This part holds the flywheel, belt idler and brake pivot of an exercise trainer above the frame's beam. The beam's top is flat and 60 mm wide. Take the datum on its centreline, below the flywheel: x forward, y up, z to the right.

- Flywheel axle: at (0, 187), crosswise. Its stack of bearings and spacers is 96 mm wide, centred, and is clamped by an M8 screw at each end. The wheel is 250 mm across.
- Idler plate: flat against the right outer face, on M8 screws at (49, 128) and (49, 178). The idler's bolt crosses above, so stay below y = 225 there.
- Tensioning nut: 10 mm across flats, 18 mm long, on the same face, centred near (4, 207).
- Brake pivot: M6 bolt right across at (7, 51).

The belt pulls the flywheel's hub forward with about 900 N at z = 36. Indoor use; 20,000 a year.

Three axes have to stay parallel while the belt pulls on one side, so I make both supports from one piece: a channel stamped and folded from 4 mm mild steel, welded to the beam and powder coated. Its legs are 96 mm apart inside, which is the width of the axle's stack, so the end screws clamp without bending them.

All holes go through both legs: 9 mm for the M8 screws and 6.4 mm for the brake's bolt. The legs are 104 mm long at the foot, because the pull acts 187 mm up and tries to tip them forward. They end at 214 mm, high enough to back the tensioning nut and low enough to clear the idler's bolt. Top corners are rounded by 20 and 22 mm.

The web is 104 mm wide on a 60 mm beam, so it overhangs by 22 mm a side. That is where a plain channel would flex, and also where it would yield.

About 790 N of the pull falls on the right leg, 185 mm above the web, and loads the ends of its 104 mm foot with some 80 N/mm. Over 20 mm of overhang, taken as a plain cantilever, that would bend the 4 mm web alone to about 600 MPa, and mild steel yields at 235 MPa. So a 4 x 25 mm mild steel bar stands on edge across the web near each end, welded to the web and to both legs. The bars are 90 mm apart, centre to centre, so each takes 790 x 185 / 90, or about 1620 N. Over the same 20 mm that bends it to about 78 MPa.

The bars are set in 5 mm from the ends of the web, which leaves room for a fillet weld on their outer side. Their lower corners are cut by 6 mm to clear the bends. The bracket's stiffness under belt tension is still to be tested.

The part in CadQuery (millimetres):

```python
"""Flywheel bracket."""

from math import cos, radians, sin
import cadquery as cq

SQUARE = (38, 38, 2, 8)
HALF = SQUARE[0] / 2
RAIL_Z = 94
BEAM_TOP = RAIL_Z - HALF
FLYWHEEL = 935 + 262j
FLYWHEEL_D = 250
BRACKET_WIDTH, BRACKET_T = 104, 4
BRACKET_LEG = [(-42, 0, 0), (62, 0, 0), (62, 214, 20), (-24, 214, 22), (-42, 90, 50)]
BAR, BAR_INSET, BAR_CORNER = (4, 25), 5, 6  # thickness and height; room for the weld; cut at the bends
IDLER = 984 + 313j
IDLER_PIVOT = 110
IDLER_LOCK = 60
MAGNET_GAP = 2
MAGNET_T = 3
CARRIER_ARC = (-85, -15)
CARRIER_T = 3
CARRIER_FLAT = 5
CARRIER_EYE = 3.15
CARRIER_R = FLYWHEEL_D / 2 + MAGNET_GAP + MAGNET_T


def xy(point):
    return point.real, point.imag


def carrier_eye(end):
    """The centre of the magnet carrier's pivot eye (0) or link eye (1), from the flywheel's axis."""
    angle = radians(CARRIER_ARC[end])
    return (CARRIER_R + CARRIER_T + CARRIER_EYE + CARRIER_FLAT * (2 * end - 1) * 1j) * complex(cos(angle), sin(angle))


CARRIER_PIVOT = FLYWHEEL + carrier_eye(0)


def channel(leg, width, thick):
    """A U of sheet: its web at y = 0, its two legs of that outline width apart along z."""
    body = cq.Workplane("XY").polyline([(x, y) for x, y, _ in leg]).close().extrude(width / 2, both=True)
    for x, y, r in leg:
        if r:
            body = body.edges("|Z").edges(cq.selectors.NearestToPointSelector((x, y, 0))).fillet(r)
    body = body.edges("|X and <Y").fillet(2 * thick)
    inside = (
        cq.Workplane("XY", origin=(0, thick, 0))
        .box(600, 600, width - 2 * thick, centered=(True, False, True))
        .edges("|X and <Y")
        .fillet(thick)
    )
    return body.cut(inside)


def cross_bar(x):
    """A bar on edge across the web, its rear face at x. It carries the legs' load over the web's overhang."""
    thick, height = BAR
    low, half = BRACKET_T, BRACKET_WIDTH / 2 - BRACKET_T
    side = [(low, half - BAR_CORNER), (low + BAR_CORNER, half), (low + height, half)]
    return cq.Workplane("YZ", origin=(x, 0, 0)).polyline(side + [(y, -z) for y, z in side[::-1]]).close().extrude(thick)


BRACKET_AT = FLYWHEEL.real + BEAM_TOP * 1j
BRACKET_HOLES = [(xy(p - BRACKET_AT), d) for p, d in ((FLYWHEEL, 9), (IDLER - IDLER_PIVOT * 1j, 9), (IDLER - IDLER_LOCK * 1j, 9), (CARRIER_PIVOT, 6.4))]

bracket = channel(BRACKET_LEG, BRACKET_WIDTH, BRACKET_T)
for x in (BRACKET_LEG[0][0] + BAR_INSET, BRACKET_LEG[1][0] - BAR_INSET - BAR[0]):
    bracket = bracket.union(cross_bar(x))
for point, d in BRACKET_HOLES:
    bracket = bracket.cut(cq.Workplane("XY").moveTo(*point).circle(d / 2).extrude(BRACKET_WIDTH, both=True))

result = bracket
```
